Eight pump tubes, 2.6 mm outside and 0.9 mm in bore, are squeezed to 1.4 mm between this bed and rollers whose tips run at a radius of 23 mm; 150 are needed a year. From the rotor's axis (x across, y rear, z up), side plates 8 mm thick stand 94 mm apart with their tops at z 19.2, and their rear ears, from y 27, each hook a 4 mm pin at y 34, z 27. Their front ears, which carry the latches, rise to z 29 and reach back to y −27, as do the latches' hubs. At the front, between latches beyond x ±39, a bar lies over y −35.5 on two springs, 8 mm across and 14 mm long, that reach up to z 36.5 at x ±26, and is held by M3 shoulder screws that seat at z 34, x ±14; the springs press with 33 N each, which puts 135 N on the tubes, and users lift the bed off by hand.

The bed is one block of aluminium, 14 mm thick from z 20 to 34. A groove of 24.4 mm radius is milled across its underside, which runs 1.4 mm off the rollers when the bed lies level on the tubes, and leaves 9.6 mm of metal above. The moment there, 69 N × 34 mm, makes under 2 MPa, so the bed hardly bends.

The plan follows the neighbours. A nose 71 mm wide fits between the latches. The middle, 110 mm wide, reaches over the side plates with 0.8 mm of air, so they stop the bed before it meets the rollers. The rear narrows to 93.4 mm between the ears and has a pin hole in each side.

The springs stand in pockets 8.4 mm wide and 11.5 mm deep, with M3 threads between them. Bed and underside are cut in one set-up, since the least gap depends on both.

The model, in FreeCAD:

```python
"""Pump platen. Hooked in at the rear and latched at the front, it is pressed by two springs onto the tubes, which hold its bed about SQUEEZE_GAP off the rollers."""

import FreeCAD as App
import Part
from FreeCAD import Vector

PUMP_SPAN = 94
CHEEK_T = 8
PLATEN_T = 14
PLATEN_FRONT = -42
PLATEN_NECK = 22
PLATEN_PIVOT_Y = 34
PLATEN_Z = 20
PLATEN_SIDE = 0.3
NOSE_W = 71
NOSE_Y = -20
LATCH_Y = -34
LATCH_PAST = 1.5
BAR_GAP = 1.5
BAR_SPRING_X = 26
BAR_SCREW_X = 14
BAR_RECESS = 1
PLATEN_SPRING = dict(wire=1.1, outer=8, active_coils=7, free_length=20, fitted_length=14)  # 33 N latched, 22 N captive
ROLLER_D = 10
ROLLER_R = 18
SQUEEZE_GAP = 1.4
COARSE = {2.5: 0.45, 3: 0.5, 4: 0.7, 5: 0.8, 6: 1}
DOWEL_SEATS = {3: 2.97, 4: 3.97}
TO_RIGHT = Vector(1, 0, 0)
TO_LEFT = Vector(-1, 0, 0)
DOWN = Vector(0, 0, -1)
SHOULDER_THREAD_L = 7  # from the shoulder's seat to the tip
PLATEN_R = ROLLER_R + ROLLER_D / 2 + SQUEEZE_GAP
PLATEN_PIVOT_Z = PLATEN_Z + PLATEN_T / 2
BAR_Y, BAR_Z = LATCH_Y - LATCH_PAST, PLATEN_Z + PLATEN_T + BAR_GAP
SPRING_Z = BAR_Z + BAR_RECESS - PLATEN_SPRING["fitted_length"]  # the floor of the springs' pockets


def drilled(d, depth, mouth, direction):
    tip = Part.makeCone(d / 2, 0, 0.3 * d, mouth + direction * depth, direction)
    return through(d, depth, mouth, direction).fuse(tip)


def tapped(d, depth, mouth, direction):
    core, run_out = d - COARSE[d], depth + 2.5 * COARSE[d]
    return through(d, depth, mouth, direction).fuse(drilled(core, run_out, mouth, direction))


def through(d, depth, mouth, direction):
    return Part.makeCylinder(d / 2, depth, mouth, direction)


wide, narrow, rear, top = PUMP_SPAN / 2 + CHEEK_T, PUMP_SPAN / 2 - PLATEN_SIDE, PLATEN_PIVOT_Y + 6, PLATEN_Z + PLATEN_T

side = [(NOSE_W / 2, PLATEN_FRONT), (NOSE_W / 2, NOSE_Y), (wide, NOSE_Y), (wide, PLATEN_NECK), (narrow, PLATEN_NECK), (narrow, rear)]
plan = [Vector(x, y, PLATEN_Z) for x, y in side + [(-x, y) for x, y in side[::-1]]]
platen = Part.Face(Part.makePolygon(plan + plan[:1])).extrude(Vector(0, 0, PLATEN_T))

# all upright edges but the outer corners at the neck
uprights = [e for e in platen.Edges if abs(e.CenterOfMass.z - PLATEN_PIVOT_Z) < 0.1]
platen = platen.makeFillet(3.3, [e for e in uprights if abs(abs(e.CenterOfMass.x) - wide) > 0.1 or e.CenterOfMass.y < 0])

platen = platen.cut(Part.makeCylinder(PLATEN_R, 4 * wide, Vector(-2 * wide, 0, 0), TO_RIGHT))
for side in (-1, 1):
    platen = platen.cut(through(PLATEN_SPRING["outer"] + 0.4, top - SPRING_Z, Vector(side * BAR_SPRING_X, BAR_Y, top), DOWN))
    platen = platen.cut(tapped(3, SHOULDER_THREAD_L + 1, Vector(side * BAR_SCREW_X, BAR_Y, top), DOWN))
platen = platen.cut(drilled(DOWEL_SEATS[4], 12.5, Vector(-narrow, PLATEN_PIVOT_Y, PLATEN_PIVOT_Z), TO_RIGHT))
platen = platen.cut(drilled(DOWEL_SEATS[4], 12.5, Vector(narrow, PLATEN_PIVOT_Y, PLATEN_PIVOT_Z), TO_LEFT))

result = platen
Part.show(result)
```
